One bolt holds a derailleur on a bicycle frame. It passes through a 7 mm aluminium bracket with a 10.2 mm bore, which widens to 10.5 mm under the bolt's head, and screws into the frame's hanger, tapped M10 × 1. With the hanger's outer face as datum, the seat for the bolt's head lies 5 mm outboard, in a counterbore at least 15.4 mm wide, and the bolt may reach at most 9 mm inboard. A split ring, 9 mm inside and 1 mm thick, sits in a 1.2 mm deep recess of the bracket at the datum face and must keep the loose bolt in the bracket. Mechanics tighten it to 10 N m with a 5 mm hexagon key. It lives in rain and road salt, and 20,000 are made a year.

At 10 N m an M10 thread pulls with roughly 10 / (0.2 × 0.010) = 5,000 N. The bolt is 23MnB4 steel, headed, hardened and zinc-plated; heading suits the volume and forms the hexagon.

The 15 mm head spreads the pull over about 90 mm² of the aluminium, or 56 MPa. The hexagon is 5.5 mm deep and so runs 2 mm into the shank. That is the most highly stressed section: 57 mm² remain, at 88 MPa.

The thread ends 8 mm past the datum, inside the limit of 9. A groove 8.6 mm across and 1.5 mm wide holds the ring. The thread's tool must run out in it too, and the thread's root is about 8.8 mm across, so a groove that fitted the ring's 9 mm would be 0.1 mm too shallow all round. The ring has 0.2 mm of play all round instead; pushed to one side, it still overlaps the 10 mm thread by 0.3 mm. In the groove 58 mm² remain, still more than at the hexagon. The tip is hollow, 5.2 mm wide and 4 mm deep, which saves 0.7 g where the thread has already passed on about half of its load.

CAD program (CadQuery, mm):

```python
"""Hanger bolt."""

from math import cos, pi
import cadquery as cq

THREAD_D, THREAD_L, THREAD_FROM = 10, 8, 0.4  # M10 x 1 hanger thread
TIP_HOLLOW = [(3, THREAD_L), (2.6, THREAD_L - 0.4), (2.6, THREAD_L - 4), (0, THREAD_L - 4)]
BOLT_HEAD = 15
BOLT_TOP = -8.5
BOLT_SEAT = -5
BOLT_KEY = 5
KEY_FLOOR = -3
RING_GROOVE = (-1.1, THREAD_FROM)


r, groove, (start, end) = THREAD_D / 2, THREAD_D / 2 - 0.7, RING_GROOVE  # the groove is deeper than the thread, whose tool runs out in it
bolt = (
    cq.Workplane("XZ")
    .polyline([
        (0, BOLT_TOP), (BOLT_HEAD / 2 - 0.6, BOLT_TOP), (BOLT_HEAD / 2, BOLT_TOP + 0.6), (BOLT_HEAD / 2, BOLT_SEAT),
        (r, BOLT_SEAT), (r, start), (groove, start), (groove, end), (r, end),
        (r, THREAD_L - 0.6), (r - 0.6, THREAD_L), *TIP_HOLLOW,
    ])
    .close()
    .revolve(360, (0, 0, 0), (0, 1, 0))
)
socket = (
    cq.Workplane("XY", origin=(0, 0, BOLT_TOP))
    .polygon(6, BOLT_KEY / cos(pi / 6))
    .extrude(KEY_FLOOR - BOLT_TOP)
)

result = bolt.cut(socket)
```
